Carry about 8 kg of switchgear at the back of a laboratory furnace, 30 a year. Everything mounts from the rear and must be earthed.

x = 0 is mid-width, z = 0 the floor. Posts stand at x = ±240, between z = 145 and 1,460, and take M6 on their inner faces, 15 mm behind their front.

M4 fixings:
- Device rails: screws at x ±95 about -85 (z 1,030) and 85 (z 785, 560); ±40 about ±140 (z 1,250)
- Wire ducts: x ±125 at z 1,360, 1,140, 920, 660; x ±217 at z 1,010 and 290 above and below
- Heat sink: 134 x 80 about (0, 1,250)
- Drives: z ±78 about (-50, 800); ±55 about (-150, 785)

A circuit board stands on M3 posts at x 47, 115, 183, z 1,032 and 1,068. Cables cross the plate at twelve places, in grommets for 20 mm holes: x -50 and 217 at z 600; -150 at 700; 55, 85, 115, 145 and 175 at 958; -170 and 30 at 1,100; 0 and 175 at 1,330.

Galvanised DX51D, 2 mm thick, is laser-cut, folded and tapped. The zinc is left bare, so rails, heat sink and drives touch conducting metal, and one 5 mm hole takes an earth stud for the whole plate. Paint would break that contact.

The plate is 479 mm wide, 1 mm less than the space between the posts, and 1,000 mm high, from z = 400 to 1,400, which holds every row. Both long edges fold back 28 mm. These flanges stiffen the sheet and lie against the posts, where three M6 screws a side hold them. A plate of the full 480 mm has no play: folded only 0.5 mm too wide, it jams between the posts. At 479 mm it has 0.5 mm a side to slide in, and the M6 screws then draw flanges and posts together.

The 32 device fixings are M4 threads straight in the sheet. With 2 mm of metal each has nearly three turns, enough for light devices spread over many screws, and nobody needs to reach a nut in front. The board's posts are screwed on from the front, through six 3.4 mm holes, before the plate goes into the frame.

Twelve 20 mm holes take the grommets.

The part in CadQuery (millimetres):

```python
"""Mounting plate.

The solid's z = 0 is the plate's lower edge, 400 mm above the floor; the sizes below give heights from the floor.
y = 0 is the plate's front face, level with the posts' front, and y runs to the rear.
"""

import cadquery as cq

SIDES = (-1, 1)
PROFILE = 60
SLOT_OFF = 15
HALF_W = 300
INNER_X = HALF_W - PROFILE
GAP = 0.5  # play between each flange and its post, which the mounting screws close
PLATE_X = INNER_X - GAP
MOUNTING_Z, MOUNTING_SCREWS = (400, 1400), (450, 800, 1350)
HEATER_Z = 1250
LOGIC_Z = 1030
DRIVE_Z = 785
TERMINAL_Z = 560
MOUNTING_T = 2
HEATER_X, HAT_LENGTHS = 175, {"Top-hat rail": 220, "Short top-hat rail": 110}
HAT_RAILS = [  # each rail with its x and z
    ("Short top-hat rail", 140, HEATER_Z),
    ("Short top-hat rail", -140, HEATER_Z),
    ("Top-hat rail", -85, LOGIC_Z),
    ("Top-hat rail", 85, DRIVE_Z),
    ("Top-hat rail", 85, TERMINAL_Z),
]
DUCT_Z = (1360, 1140, 920, 660)
DUCT_L = 400
DUCT_W = 30
TRUNK_X, TRUNK_Z, TRUNK_L = (DUCT_L + DUCT_W) / 2 + 2, (DUCT_Z[0] + DUCT_Z[-1]) / 2, DUCT_Z[0] - DUCT_Z[-1] + DUCT_W
SINK_AT = (0, HEATER_Z)
SERVO_DRIVE_AT = (-50, DRIVE_Z + 15)
STEPPER_DRIVE_AT = (-150, DRIVE_Z)
BOARD_AT = (115, 1050)
BOARD_HOLES = [(x, y) for x in (-68, 0, 68) for y in (-18, 18)]
PLATE_STUD = (100, 415)
GROMMETS = {"servo": (SERVO_DRIVE_AT[0], 600), "stepper": (STEPPER_DRIVE_AT[0], 700), "isolator": (TRUNK_X, 600), "panel": (30, 1100)}
GROMMETS |= {"heaters": (HEATER_X, 1330), "relays": (SINK_AT[0], 1330), "stop": (-170, 1100)}
GROMMETS |= {name: (55 + 30 * k, 958) for k, name in enumerate(("console", "lift limits", "outlet", "loading limits", "stage"))}
GROMMET_D = 20
CLEAR = {3: 3.4, 4: 4.5, 5: 5.5, 6: 6.6}

SINK_SCREWS = [(SINK_AT[0] + i * 134 / 2, SINK_AT[1] + j * 80 / 2) for i in SIDES for j in SIDES]
SERVO_DRIVE_SCREWS = [(SERVO_DRIVE_AT[0], SERVO_DRIVE_AT[1] + s * 78) for s in SIDES]
STEPPER_DRIVE_SCREWS = [(STEPPER_DRIVE_AT[0], STEPPER_DRIVE_AT[1] + s * 55) for s in SIDES]


def fixings(length):
    """Where a rail or duct is screwed down, from its middle."""
    inset = 15 if length < 300 else 75
    return [k * (length / 2 - inset) for k in ((-1, 0, 1) if length > 500 else SIDES)]


HAT_SCREWS = [(x + u, z) for rail, x, z in HAT_RAILS for u in fixings(HAT_LENGTHS[rail])]
DUCT_SCREWS = [(u, z) for z in DUCT_Z for u in fixings(DUCT_L)] + [(s * TRUNK_X, TRUNK_Z + u) for s in SIDES for u in fixings(TRUNK_L)]
BOARD_SCREWS = [(BOARD_AT[0] - x, BOARD_AT[1] + y) for x, y in BOARD_HOLES]

holes = HAT_SCREWS + DUCT_SCREWS + SINK_SCREWS + SERVO_DRIVE_SCREWS + STEPPER_DRIVE_SCREWS
height = MOUNTING_Z[1] - MOUNTING_Z[0]

# sheet with a flange folded back along each side
inside = (
    cq.Workplane("XY", origin=(0, MOUNTING_T, 0))
    .box(2 * (PLATE_X - MOUNTING_T), 28 - MOUNTING_T, height, centered=(True, False, False))
    .edges("|Z and <Y")
    .fillet(MOUNTING_T)
)
plate = (
    cq.Workplane("XY")
    .box(2 * PLATE_X, 28, height, centered=(True, False, False))
    .edges("|Z and <Y")
    .fillet(2 * MOUNTING_T)
    .cut(inside)
)

# mounting screws through both flanges
plate = plate.cut(
    cq.Workplane("YZ", origin=(-INNER_X, 0, 0))
    .pushPoints([(SLOT_OFF, z - MOUNTING_Z[0]) for z in MOUNTING_SCREWS])
    .circle(CLEAR[6] / 2)
    .extrude(2 * INNER_X)
)

# holes through the plate
for d, places in ((4, holes), (CLEAR[3], BOARD_SCREWS), (5, [PLATE_STUD]), (GROMMET_D, GROMMETS.values())):
    plate = plate.cut(
        cq.Workplane("XZ")
        .pushPoints([(x, z - MOUNTING_Z[0]) for x, z in places])
        .circle(d / 2)
        .extrude(-MOUNTING_T)
    )

result = plate
```
